Inside a mechanical doll's chest, this level part carries both shoulder bearings and the upper neck bearing. From the neck's axis, x to her left and y back: the neck bush needs a 7 mm seat at (0, 0), and two pillars with 4 mm spigots stand at (−6, 10.5) and (6, −10.5). Each shoulder block takes M2 screws at (±29, 0.3) and (±24.9, 3.1). Push rods of 1.5 mm pass at (±16, −1.7) and (0, 8), and spring hooks catch at (±5.2, −7.4). The torso's wall leaves 18 mm in front and behind, but for 15 mm to each side of the middle its ribs come in to y ±15.15 and follow the plate's edge with 0.15 mm of play; at the sides only armholes, y −12.5 to 11.5, are open. Each arm loads its block with about 1 N. 150 a year.

Everything that must line up in the chest meets here, so one flat plate holds all of it. It is brass sheet 1.52 mm thick. An arm's 1 N acting about 20 mm beyond the pillars gives roughly 4 MPa, so the thickness serves stiffness and length of bearing more than strength.

The outline is about 64 × 30 mm. It is broad in the middle for pillars and neck, and narrows toward the sides so that it passes out through the armholes under the shoulder blocks. All corners are rounded to 2 mm.

The holes follow their jobs. The neck and pillar seats are reamed in a jig, because they align the neck with its lower bearing. The rod guides are drilled to 1.7 mm, 0.1 mm clear all round the rods. The block screws get 2.4 mm clearance holes, and the springs hook into 1 mm holes. Laser cutting gives the outline without tooling.

CAD program (build123d, mm):

```python
"""Shoulder plate."""

from math import cos, radians, sin, sqrt
from build123d import *

LEG_X = 16
SHOULDER, SKEW = (31.5, -1.5, 361), 35  # a point of the left shoulder axis, from the doll's middle; the axes lean back toward the spine
HEAD_TURN = 10
SHEET = 1.52
PLATE = 4.76
PLAY = 0.05
SPIGOT_SEAT = 4  # the pillars are shouldered into reamed holes, which keep the bearings of their plates in line


def toward(start, angle, distance):
    return start[0] + distance * cos(radians(angle)), start[1] + distance * sin(radians(angle))


NEAR_LANE = 7.5
FAR_LANE = 11.5
ROD_Y = 1.7
MOTIONS = {"cup": (-LEG_X, -FAR_LANE, [(0, 0), (108, 0), (180, 68), (232, 68), (292, 0), (360, 0)]),
           "saucer": (LEG_X, -NEAR_LANE, [(0, 0), (152, 0), (198, 15), (228, 15), (272, 0), (360, 0)]),
           "turn": (-LEG_X, FAR_LANE, [(0, 0), (20, 20 - HEAD_TURN), (24, 20 - HEAD_TURN), (72, -20 - HEAD_TURN), (78, -20 - HEAD_TURN), (106, -HEAD_TURN), (290, -HEAD_TURN), (330, 0), (360, 0)]),
           "nod": (LEG_X, NEAR_LANE, [(0, 0), (88, 0), (112, 10), (120, 10), (152, 0), (182, 0), (202, -5), (220, -5), (248, 0), (360, 0)])}
GUIDE_D = 1.7
SHOULDER_PLATE_Z = 350
NOD_ROD_Y = 8
SPINE_AT = (6, 10.5)
SHOULDER_CORNERS = [(9, -15), (20, -6), (30, -5), (32.4, 1.5), (22, 8), (9, 15)]
BLOCK_FROM = 1
CRANK_DROOP = 34
CRANK_PIN = (6, 46)
SPRING_LENGTH = 16
PIN_NECK = 2
CLEAR = {2: 2.4, 2.5: 2.9, 3: 3.4}
CHEST_PILLARS = [(-s * SPINE_AT[0], s * SPINE_AT[1]) for s in (1, -1)]
RODS = {name: (leg, ROD_Y if lane > 0 else -ROD_Y) for name, (leg, lane, _) in MOTIONS.items()}


def shoulder(side):
    """The frame of a shoulder (1 her left, -1 her right): z along the shaft toward the spine, x forward."""
    return Plane((side * SHOULDER[0], *SHOULDER[1:]), x_dir=(-side * sin(radians(SKEW)), -cos(radians(SKEW)), 0), z_dir=(-side * cos(radians(SKEW)), sin(radians(SKEW)), 0))


def by_shoulder(side, forward, along, up=0):
    return shoulder(side).from_local_coords((forward, 0, along)) + Vector(0, 0, up)


CRANK_Z = shoulder(1).to_local_coords(Vector(*RODS["saucer"], 0)).Z - PLATE / 2  # the crank lies over its rod
BLOCK_LENGTH = CRANK_Z - PLAY - BLOCK_FROM
BLOCK_SCREWS = (2.1, BLOCK_LENGTH - 2.1)
CRANK_PIN_LENGTH = 10
NECK_BORE = 7


def spring_ends(hook, way, length):
    """A spring that hangs on a pin of 2 at hook and slants down to a plate: its two ends, and its hole in the plate."""
    start = hook + way * 1.05
    end = start + way * length
    return start, end, end + way * 1.6


def arm_spring(side):
    forward, up = toward((0, 0), CRANK_PIN[1] - CRANK_DROOP, CRANK_PIN[0])
    hook = by_shoulder(side, forward, CRANK_Z + CRANK_PIN_LENGTH - PIN_NECK, up)
    fall = (hook.Z - SHOULDER_PLATE_Z - 1) / (SPRING_LENGTH + 1.05)
    return spring_ends(hook, shoulder(side).x_dir * sqrt(1 - fall ** 2) - Vector(0, 0, fall), SPRING_LENGTH)


def plan(point):
    return point.X, point.Y


CHEST_SEATS = [(at, SPIGOT_SEAT) for at in CHEST_PILLARS]
SHOULDER_PLATE = ([(plan(by_shoulder(side, 0, BLOCK_FROM + s)), CLEAR[2]) for side in (1, -1) for s in BLOCK_SCREWS],
                  [*((at, GUIDE_D) for at in (RODS["cup"], RODS["saucer"], (0, NOD_ROD_Y))), *((plan(arm_spring(side)[2]), 1) for side in (1, -1))], [((0, 0), NECK_BORE), *CHEST_SEATS])


def chest_outline(corners):
    """Symmetric, from the corners of its left half."""
    with BuildSketch() as sketch:
        Polygon(*corners, *((-x, y) for x, y in corners[::-1]), align=None)
        fillet(sketch.vertices(), 2)
    return sketch.sketch


corners = SHOULDER_CORNERS
holes = SHOULDER_PLATE

with BuildPart() as plate:
    with BuildSketch():
        add(chest_outline(corners))
        for at, d in holes[0] + holes[1] + holes[2]:
            with Locations(at):
                Circle(d / 2, mode=Mode.SUBTRACT)
    extrude(amount=SHEET, dir=(0, 0, 1))

result = plate.part
```
